A small gearbox in a toy's foot needs its closing side, which must also hold the drive motor; the yearly need is 200,000. On the box's flat rim, with the 3 mm wheel axle as origin, x to the rear and y up, there are a fixed 3 mm pin at (49, 9), screw bosses for 2.6 mm screws at (-3.5, 14.7) and (49.6, 0), and two 2 mm gear pins: one at (9.25, 7.8) ending 0.7 outside the rim, its gear's face 3.8 inside, and one at (20.65, 2.4) ending 2.7 outside, its gear 0.2 inside. The motor lies at (33, 4.6), its front 1.7 outside the rim on a collar of the box; it is 20.1 mm across and 15.1 over its flats, 25 long with the last 5 slightly smaller, has a rear bearing of 6.1 mm and terminals 6.6 to either side, and near the axle only 1.7 mm is free outside the rim. The rim's outer edge has its corners at (-11.6, -11.5), (42, -11.5), (53.5, -2), (53.5, 15), (23, 15.5), (11, 21), (-8, 17.5) and (-11.6, 8), with radii of 11, 4, 4, 4, 8, 11, 5 and 10.

The box already centres the motor's front, so the lid has to hold its rear end, keep it from turning and stop it from sliding back. I mould lid and motor cup as one piece in ABS, 1.4 mm thick, which saves a clamp and its screws.

The cup is a rounded rectangle that lies close to the motor's flats and to the middle of its round sides; the flats take the torque. It tapers by 0.6° for the mould, and I let that work: the mouth is easy to enter, and at the back of the steel can only about 0.04 mm is left on each side. Its end wall leaves 0.05 mm behind the motor. A window of 16.4 x 6.4 mm there frees the bearing and both terminals.

The plate is flat near the axle, where 1.7 mm is free. One gear pin ends in a small boss outside, the other in a post that reaches 3.65 mm inward to 0.15 from its gear. All holes have the same direction as the cup, so a plain two-plate mould makes them.

The part in CadQuery (millimetres):

```python
"""Foot case lid. The wheel axle lies at x = -46, y = 16 and the box's rim at z = -9; +z points out of the box."""

import math
import cadquery as cq

CASE_WALL = 1.4
DRAFT = 0.6
PLAY = 0.15
SCREW_HOLE = 2.8
PIN_D = 3
RUN = 0.15
WHEEL_D = 32
AXLE_Y = -46
STAY_AT = (3, 25)
MODULE = 0.5
CENTRE_PLAY = 0.08
PINION = 10
SPUR = 40
AXLE_GEAR = 38
GEAR_PIN = 2
GEAR_PIN_L = 14
MOTOR_D = 20.1
MOTOR_FLATS = 15.1
MOTOR_L = 25
FOOT_TRAIN = (40, -25, 10)  # directions from the axle to each next shaft
FOOT_CASE = [(-57.6, 4.5, 11), (-4, 4.5, 4), (7.5, 14, 4), (7.5, 31, 4), (-23, 31.5, 8), (-35, 37, 11), (-54, 33.5, 5), (-57.6, 24, 10)]
FOOT_CASE_Z, FOOT_CASE_SCREWS, FOOT_MOTOR_Z = (-23, -9), [(-49.5, 30.7), (3.6, 16)], -7.3


def tan(degrees):
    return math.tan(math.radians(degrees))


def polar(r, degrees, about=(0, 0)):
    return about[0] + r * math.cos(math.radians(degrees)), about[1] + r * math.sin(math.radians(degrees))


def peg(x, y, d, z0, z1, draft=DRAFT):
    """A round post, d across at z0, that narrows toward z1."""
    h, base, way = abs(z1 - z0), cq.Vector(x, y, z0), cq.Vector(0, 0, z1 - z0)
    if not draft:
        return cq.Solid.makeCylinder(d / 2, h, base, way)
    return cq.Solid.makeCone(d / 2, d / 2 - h * tan(draft), h, base, way)


def lead_in(x, y, d, z, size=0.3):
    """The chamfer at the mouth of a bore that runs up from z."""
    return peg(x, y, d + 2 * size + 0.2, z - 0.1, z + size + 0.1, 45)


def centres(wheel):
    return MODULE * (PINION + wheel) / 2 + CENTRE_PLAY


def pin_socket(at, z):
    """A gear's pin is shut in between blind sockets of a case and its lid."""
    return peg(*at, GEAR_PIN + 0.05, z - 0.03, z + GEAR_PIN_L + 0.03, 0)


AXLE = (AXLE_Y, WHEEL_D / 2)
FOOT_SLOW = polar(centres(AXLE_GEAR), FOOT_TRAIN[0], AXLE)
FOOT_FAST = polar(centres(SPUR), FOOT_TRAIN[1], FOOT_SLOW)
FOOT_MOTOR = polar(centres(SPUR) - CENTRE_PLAY, FOOT_TRAIN[2], FOOT_FAST)
FOOT_SLOW_Z = -12.8
FOOT_PINS = (FOOT_SLOW, FOOT_CASE_Z[0] + 0.7), (FOOT_FAST, FOOT_CASE_Z[0] + 2.7)


def motor_cup(t):
    rear = FOOT_MOTOR_Z + MOTOR_L + 0.05
    wide, high = MOTOR_D / 2 + 0.03, MOTOR_FLATS / 2 + 0.03
    z0, z1 = FOOT_CASE_Z[1] - bool(t), rear + CASE_WALL - t

    def section(inset):
        return cq.Sketch().rect(2 * (wide - inset), 2 * (high - inset)).vertices().fillet(3 - inset)

    inset = t - CASE_WALL + 0.04
    bottom = section(inset - (z1 - z0) * tan(DRAFT))
    top = section(inset).moved(cq.Location(cq.Vector(0, 0, z1 - z0)))
    return cq.Workplane("XY", origin=(*FOOT_MOTOR, z0)).placeSketch(bottom, top).loft(ruled=True)


rim = FOOT_CASE_Z[1]
lid = cq.Workplane("XY", origin=(0, 0, rim)).polyline([(x, y) for x, y, r in FOOT_CASE]).close().extrude(CASE_WALL)
for x, y, r in FOOT_CASE:
    lid = lid.edges(cq.selectors.NearestToPointSelector((x, y, rim + CASE_WALL / 2))).fillet(r)

lid = lid.union(motor_cup(0)).union(peg(*FOOT_FAST, 4.6, rim + 0.5, FOOT_PINS[1][1] + GEAR_PIN_L + 1))
lid = lid.cut(motor_cup(CASE_WALL))
lid = lid.union(peg(*FOOT_SLOW, 4, FOOT_SLOW_Z + PLAY, rim + 0.5, -DRAFT))

# for the terminals and the rear bearing
window_z = FOOT_MOTOR_Z + MOTOR_L - 1
window = (
    cq.Workplane("XY", origin=(*FOOT_MOTOR, window_z))
    .rect(2 * 8.2, 2 * 3.2)
    .extrude(30 - window_z)
    .edges("|Z")
    .fillet(1)
)
lid = lid.cut(window)

for pin in FOOT_PINS:
    lid = lid.cut(pin_socket(*pin))
lid = lid.cut(lead_in(*FOOT_FAST, GEAR_PIN + 0.05, rim))
lid = lid.cut(lead_in(*FOOT_SLOW, GEAR_PIN + 0.05, FOOT_SLOW_Z + PLAY))
lid = lid.cut(lead_in(*AXLE, PIN_D + RUN, rim))

holes = [(AXLE, PIN_D + RUN), (STAY_AT, PIN_D + 0.05), *((at, SCREW_HOLE) for at in FOOT_CASE_SCREWS)]
for at, d in holes:
    lid = lid.cut(peg(*at, d, rim - 5, rim + CASE_WALL, 0))

result = lid
```
